The front casters of a robotic mower swivel on this upright spindle, which also tells the electronics when the nose is lifted. Zero is the underside of the lower bush's flange, up is positive. Two bronze bushes of 10 mm bore lie at 0 to 12 mm and 18 to 30 mm. The fork's crown, 2.28 mm of steel with an 8.2 mm hole, hangs with its top at −2.5 mm and must be clamped tight. When the mower is lifted, the caster drops 8 mm under its own weight and no further. An 8 × 3 mm magnet rides on the top end, its upper face at 44 mm; a rubber cap closes the space at 45 mm. The wheel touches the ground 22 mm behind the axis with up to 75 N. Mud and rain reach the lower end. 30,000 a year.

A stepped pin with a collar is a natural cold-headed part, and 30,000 a year repay the dies. Stainless 304 doesn't rust in the bushes, where rust would stop the drop that signals a lift.

The shank is 9.9 mm, loose enough in the 10 mm bushes to fall freely. A 2.5 mm collar carries the mower's weight on the lower bush's flange. It is trimmed to 14 mm across flats, so a spanner can hold it while the fork's nut is tightened.

Below it a 13 mm tail is extruded and rolled to M8. The offset load gives 75 × 22 = 1,650 N mm, or about 62 MPa at the thread's root, the thinnest section.

A clip groove is rolled 38 mm above zero. The clip therefore lands on the upper bush after exactly 8 mm. A seat 1 mm deep in the top centres the magnet for gluing.

CAD program (FreeCAD, mm):

```python
"""Caster stem, upright. Here z = 0 is the collar's underside, 2.5 mm below the brief's zero; SOCKET_Z, FORK_Z and CLIP_Z are heights above the ground."""

import math

import FreeCAD as App
import Part
from FreeCAD import Vector

MAGNET_D = 8
CASTER_DROP = 8
SOCKET_Z = (88, 114)
BUSH = (10, 14, 10, 18, 2)
STEM_D, STEM_COLLAR, STEM_FLATS, STEM_TAIL, STEM_L, STEM_POCKET = 9.9, (16, 2.5), 14, 13, 42, 1
FORK_Z = SOCKET_Z[0] - BUSH[4] - STEM_COLLAR[1]
CLIP_Z = SOCKET_Z[1] + BUSH[4] + CASTER_DROP
STEM_TOP = STEM_COLLAR[1] + STEM_L
STEM_END = [(STEM_D / 2, STEM_TOP - 0.3), (STEM_D / 2 - 0.3, STEM_TOP), (MAGNET_D / 2 + 0.05, STEM_TOP), (MAGNET_D / 2 + 0.05, STEM_TOP - STEM_POCKET), (0, STEM_TOP - STEM_POCKET)]  # with the magnet's seat

(collar, t), r, groove = STEM_COLLAR, STEM_D / 2, CLIP_Z - FORK_Z

# M8 tail; groove for a DIN 6799 clip
profile = [(0, -STEM_TAIL), (4, -STEM_TAIL), (4, 0), (collar / 2, 0), (collar / 2, t), (r, t), (r, groove), (4, groove), (4, groove + 1.05), (r, groove + 1.05), *STEM_END]
points = [Vector(0, y, z) for y, z in profile]
stem = Part.Face(Part.makePolygon(points + points[:1])).revolve(Vector(0, 0, 0), Vector(0, 0, 1), 360)

corner = STEM_FLATS / 2 / math.cos(math.radians(30))
corners = [Vector(corner * math.cos(math.radians(60 * i)), corner * math.sin(math.radians(60 * i)), 0) for i in range(6)]
hexagon = Part.Face(Part.makePolygon(corners + corners[:1])).extrude(Vector(0, 0, t))
stem = stem.cut(Part.makeCylinder(collar, t).cut(hexagon))

result = stem.removeSplitter()
Part.show(result)
```
